The motor of each rotor stands on this part, and the motor's controller lives inside it. Heights are from the floor plate that closes it below; x runs outward from the rotor's axis.

The motor's flat base, 88 mm across, sits at height 20. It has four M4 threads on a 44 mm circle, at 45 degrees to x, screwed from inside. Three 3.5 mm leads rise at x 36, y −7, 0 and 7. On the axis a 9.5 mm screw head reaches 1 mm below the base. The motor's bell, 105 mm across, turns from 7 mm above the base upward.

The controller fills x −82 to −18, 40 mm wide and 12 high. Two 16 mm capacitors on it, at x −72.5, y ±8.5, reach 30 mm. M3 screws come up through the floor at x −80, −34 and 38, y ±25.5.

Thrust is 215 N at most, torque 7.6 N m. Rain, dust, knocks. 600 a year.

Thrust, heat and a true motor seat point to metal. I mill the housing from 6061: outline, pockets and threads from below, then motor seat and hump from above.

It is 134 x 58 mm and 20 mm high, with 2.5 mm walls and roof. The pocket winds round six bosses, each with an M3 thread 9 mm deep.

The capacitors stand higher than the motor seat, so the inner end rises in a hump to 37 mm. The hump ends at x −57, which leaves 4.5 mm to the turning bell. Its two top edges along x are rounded to 12 mm. The roof and the sides under those edges are 5 mm thick, so about 2 mm still remains at the rounded corners.

The seat has four 4.5 mm holes for the motor's screws and three of 5 mm for its leads. A 14 mm hole on the axis clears the screw head. The part is anodised clear, with the threads masked.

The part in CadQuery (millimetres):

```python
"""Pod housing. z counts from the arm's axis: the floor plate's top, where the brief's heights start, is at z 25 (POD_LOW)."""

import math
import cadquery as cq

PITCH = {3: 0.5, 4: 0.7, 5: 0.8, 6: 1.0}  # ISO 261 coarse
CLEAR = {3: 3.4, 4: 4.5, 5: 5.5, 6: 6.6}  # ISO 273 medium
SIDES = (1, -1)
POD_END = 46
CLAMP_TOP = 23
POD_START, POD_W, POD_ROUND, POD_WALL, FLOOR_T, MOTOR_Z = -88, 58, 6, 2.5, 2, 45
POD_LOW = CLAMP_TOP + FLOOR_T
HUMP_L, HUMP_W, HUMP_TOP, HUMP_ROUND = 31, 46, 62, 12
POD_SCREW_XS, POD_SCREW_Y, POD_BOSS_D = (-80, -34, 38), 25.5, 7
MOTOR_SCREW_PCD, PHASE_X, PHASE_PITCH, PHASE_HOLE = 44, 36, 7, 5


def polar(r, angle):
    return r * math.cos(math.radians(angle)), r * math.sin(math.radians(angle))


def rods(places, z, d, length):
    """Upright cylinders that start at z."""
    return cq.Workplane("XY", origin=(0, 0, z)).pushPoints(places).circle(d / 2).extrude(length)


POD_SCREWS = [(x, s * POD_SCREW_Y) for x in POD_SCREW_XS for s in SIDES]
MOTOR_SCREWS = [polar(MOTOR_SCREW_PCD / 2, 45 + 90 * k) for k in range(4)]
PHASES = [(PHASE_X, k * PHASE_PITCH) for k in (-1, 0, 1)]


def pod_room():
    """The controller's pocket, which goes round a boss for each screw."""
    wall, boss, r = POD_W / 2 - POD_WALL, POD_SCREW_Y - POD_BOSS_D / 2, 3.2
    first, middle, last = POD_SCREW_XS
    start, end = POD_START + POD_WALL, POD_END - POD_WALL
    side = [(start, -boss), (first + 6, -boss), (first + 6, -wall), (middle - 5, -wall), (middle - 5, -boss), (middle + 5, -boss), (middle + 5, -wall),
            (last - 6, -wall), (last - 6, -boss), (end, -boss)]

    def at_boss(edge):
        c = edge.Center()
        return abs(abs(c.y) - boss) < 0.01 and start + 1 < c.x < end - 1

    def at_wall(edge):
        c = edge.Center()
        return abs(c.y) > wall - 0.01 or c.x < start + 0.01 or c.x > end - 0.01

    return (
        cq.Workplane("XY", origin=(0, 0, POD_LOW))
        .polyline(side + [(x, -y) for x, y in side[::-1]])
        .close()
        .extrude(MOTOR_Z - POD_WALL - POD_LOW)
        .edges("|Z").filter(at_boss).fillet(1)
        .edges("|Z").filter(at_wall).fillet(r)
    )


HUMP_ROOM_TOP, POD_THREAD, RETAINER_ROOM_D = HUMP_TOP - 5, 9, 14

hump = (
    cq.Workplane("XY", origin=(POD_START + HUMP_L / 2, 0, MOTOR_Z))
    .rect(HUMP_L, HUMP_W)
    .extrude(HUMP_TOP - MOTOR_Z)
    .edges("|X and >Z")
    .fillet(HUMP_ROUND)
)
hump_room = (
    cq.Workplane("XY", origin=(POD_START + HUMP_L / 2, 0, POD_LOW))
    .rect(HUMP_L - 2 * POD_WALL, HUMP_W - 10)
    .extrude(HUMP_ROOM_TOP - POD_LOW)
    .edges("|Z")
    .fillet(5.5)
)

pod = (
    cq.Workplane("XY", origin=((POD_START + POD_END) / 2, 0, POD_LOW))
    .rect(POD_END - POD_START, POD_W)
    .extrude(MOTOR_Z - POD_LOW)
    .edges("|Z")
    .fillet(POD_ROUND)
    .union(hump)
    .cut(pod_room())
    .cut(hump_room)
)

pod = pod.cut(rods(POD_SCREWS, POD_LOW, 3 - PITCH[3], POD_THREAD + 3 * PITCH[3]))
pod = pod.cut(rods(POD_SCREWS, POD_LOW, 3, POD_THREAD))
for d, places in ((CLEAR[4], MOTOR_SCREWS), (PHASE_HOLE, PHASES), (RETAINER_ROOM_D, [(0, 0)])):
    pod = pod.cut(rods(places, MOTOR_Z, d, -POD_WALL))

result = pod
```
